Moving front plate of an air slide, 1,500 a year. It joins two guide shafts and carries 4 kg of tooling, with 125 N across the travel and 160 N along it. From its centre, x up and y across, mm:

**Back**
- Shafts 9.5 across at y ±25.4, tapped #10-32 and held square. Rubber stops, 18.3 across, strike round them with about 1,270 N each.
- Coupler block, tapped #6-32 at (7.9, 7.1) and (−7.9, −7.1), screwed from the front. Two 3.18 dowels at (−7.9, 7.1) and (7.9, −7.1), 4.8 proud, stay in the plate.

**Front, for tools**
- #10-32 at (±7.9, ±30.2) and (0, ±15.9), also passing #6 screws from behind.
- #6 clearance at (±7.9, ±22.2), heads below the back.
- #6-32 at (4.8, ±12.7).
- 1/8 in dowels at (−7.9, ±17.5).

No fixed screw head may stand proud of the front. Room: 30 by 85.

Many holes on two opposite faces suit milling from bar in two set-ups. The plate is 6061-T6 to save moving mass, and hard anodised because stops and coupler bear on its back. The pilots and all dowel and tapped holes must be plugged for anodising: a coat 0.05 mm thick would close plain holes by about 0.05 mm and the threads' pitch diameter by about 0.1 mm. Neither the shafts nor the tools' dowels would enter, and the tools' screws would bind. It measures 71.4 × 24.1 × 12.7 mm, just enough round the outer holes.

Each shaft sits in a 9.53 mm pilot, 2.8 mm deep, which locates it. The screw's counterbore is 5.2 mm deep, so 4.7 mm of plate stays clamped between head and shaft.

The coupler's screw heads are sunk 3.8 mm in the front. Its dowels press into 3.15 mm holes, so they stay with the plate.

Tool screws can also come from behind. The #10-32 holes have 6.35 mm counterbores there. Those of the plain holes, partly under the rubber stops, are 6 mm wide and 3.8 mm deep, which sinks a 3.5 mm head below the face that the stops meet.

The part in build123d (millimetres):

```python
"""Tool plate. Its back lies on z = 0, and the tool face looks along +z."""

from collections import namedtuple
from build123d import *

INCH = 25.4
EDGE = 0.4  # chamfer on corners
BREAK = 0.25  # chamfer that only breaks an edge
MOUTH = 0.3  # chamfer at the mouths of small holes
Thread = namedtuple("Thread", "name d pitch drill")
UNC_6 = Thread("6-32", 3.5, INCH / 32, 2.7)
UNF_10 = Thread("10-32", 4.8, INCH / 32, 4.05)
CapScrew = namedtuple("CapScrew", "thread head_d head_h key clearance")
CAP_6 = CapScrew(UNC_6, 5.7, 3.5, 7 / 64 * INCH, 3.8)
CAP_10 = CapScrew(UNF_10, 7.9, 4.8, 5 / 32 * INCH, 5.1)
CBORE_6_D, CBORE_6_DEPTH = 1 / 4 * INCH, 3.8
CBORE_10_D, CBORE_10_DEPTH = 9.1, 5.2
TAP_ROOM = 2.4  # drilled depth beyond a blind thread
DOWEL_D, DOWEL_DEPTH, DOWEL_PITCH = 3.19, 1 / 4 * INCH, 34.9  # slip fit for 1/8 in dowels
DOWEL_DRILL, REAM_ROOM = 3.0, 0.8
SHAFT_PITCH = 2 * INCH
MOUNT_PITCH = 1.25 * INCH
ROW_PITCH = 5 / 8 * INCH  # between the two outer rows of holes
PLATE_L, PLATE_W, PLATE_T = 2.81 * INCH, 0.95 * INCH, 1 / 2 * INCH
CORNER_PITCH, PLAIN_PITCH, SMALL_PITCH = 19 / 8 * INCH, 7 / 4 * INCH, 1 * INCH
SMALL_OFFSET, SMALL_THREAD_L = 3 / 16 * INCH, 1 / 4 * INCH
RETAINER_SCREW_PITCH = 9 / 16 * INCH
PILOT_D, PILOT_DEPTH = 3 / 8 * INCH, 2.8  # locates a shaft
PLAIN_CBORE_D = 6  # sinks a No. 6 head below the face that meets the rubber stops
PIN_SEAT_D = 3.15
SIDES = (-1, 1)
SHAFT_LINES = [side * SHAFT_PITCH / 2 for side in SIDES]
SHAFT_HOLES = [(0, line) for line in SHAFT_LINES]
CORNER_HOLES = [(row * ROW_PITCH / 2, row * side * CORNER_PITCH / 2) for row in SIDES for side in SIDES]
TOOL_HOLES = CORNER_HOLES + [(0, -side * MOUNT_PITCH / 2) for side in SIDES]
PLAIN_HOLES = [(row * ROW_PITCH / 2, row * side * PLAIN_PITCH / 2) for row in SIDES for side in SIDES]
PLATE_DOWELS = [(-ROW_PITCH / 2, side * DOWEL_PITCH / 2) for side in SIDES]
SMALL_HOLES = [(SMALL_OFFSET, side * SMALL_PITCH / 2) for side in SIDES]
RETAINER_HOLES = [(side * ROW_PITCH / 2, side * RETAINER_SCREW_PITCH / 2) for side in SIDES]
RETAINER_PINS = [(-x, y) for x, y in RETAINER_HOLES]
DOWN = (Align.CENTER, Align.CENTER, Align.MAX)


def hole(d, depth, mouth=MOUTH):
    """A hole with a chamfered mouth, down from each current location."""
    Cylinder(d / 2, depth, align=DOWN, mode=Mode.SUBTRACT)
    if mouth:
        Cone(d / 2, d / 2 + mouth, mouth, align=DOWN, mode=Mode.SUBTRACT)


def tapped_hole(thread, length, drilled=None):
    hole(thread.d, length)
    hole(thread.drill, drilled or length + TAP_ROOM, mouth=0)


def dowel_hole(d=DOWEL_D):
    hole(d, DOWEL_DEPTH)
    hole(DOWEL_DRILL, DOWEL_DEPTH + REAM_ROOM, mouth=0)


def flat_edges(part):
    """The edges of a prism's top and bottom faces."""
    faces = part.faces().sort_by(Axis.Z)
    return faces[0].outer_wire().edges() + faces[-1].outer_wire().edges()


def block_outline(width, length):
    with BuildSketch() as outline:
        Rectangle(width, length)
        chamfer(outline.vertices(), EDGE)
    return outline.sketch


def front(pattern):
    return [(x, y, PLATE_T) for x, y in pattern]

def back(pattern):
    return [Plane((x, y, 0), z_dir=(0, 0, -1)) for x, y in pattern]

with BuildPart() as plate:
    extrude(block_outline(PLATE_W, PLATE_L), amount=PLATE_T)
    chamfer(flat_edges(plate), BREAK)

    # Shaft screws and the shafts' pilots
    with Locations(*front(SHAFT_HOLES)):
        hole(CBORE_10_D, CBORE_10_DEPTH)
        hole(CAP_10.clearance, PLATE_T, mouth=0)
    with Locations(*back(SHAFT_HOLES)):
        hole(PILOT_D, PILOT_DEPTH, EDGE)

    # The coupler block's screws and dowels
    with Locations(*front(RETAINER_HOLES)):
        hole(CBORE_6_D, CBORE_6_DEPTH)
    with Locations(*back(RETAINER_HOLES)):
        hole(CAP_6.clearance, PLATE_T)
    with Locations(*back(RETAINER_PINS)):
        dowel_hole(PIN_SEAT_D)

    # Tool pattern: 10-32 and plain holes, counterbored behind for No. 6 screws; 6-32 and dowel holes
    with Locations(*front(TOOL_HOLES)):
        hole(UNF_10.d, PLATE_T)
    with Locations(*back(TOOL_HOLES)):
        hole(CBORE_6_D, CBORE_6_DEPTH, mouth=0)
    with Locations(*front(SMALL_HOLES)):
        tapped_hole(UNC_6, SMALL_THREAD_L)
    with Locations(*front(PLAIN_HOLES)):
        hole(CAP_6.clearance, PLATE_T)
    with Locations(*back(PLAIN_HOLES)):
        hole(PLAIN_CBORE_D, CBORE_6_DEPTH, mouth=0)
    with Locations(*front(PLATE_DOWELS)):
        dowel_hole()

result = plate.part
```
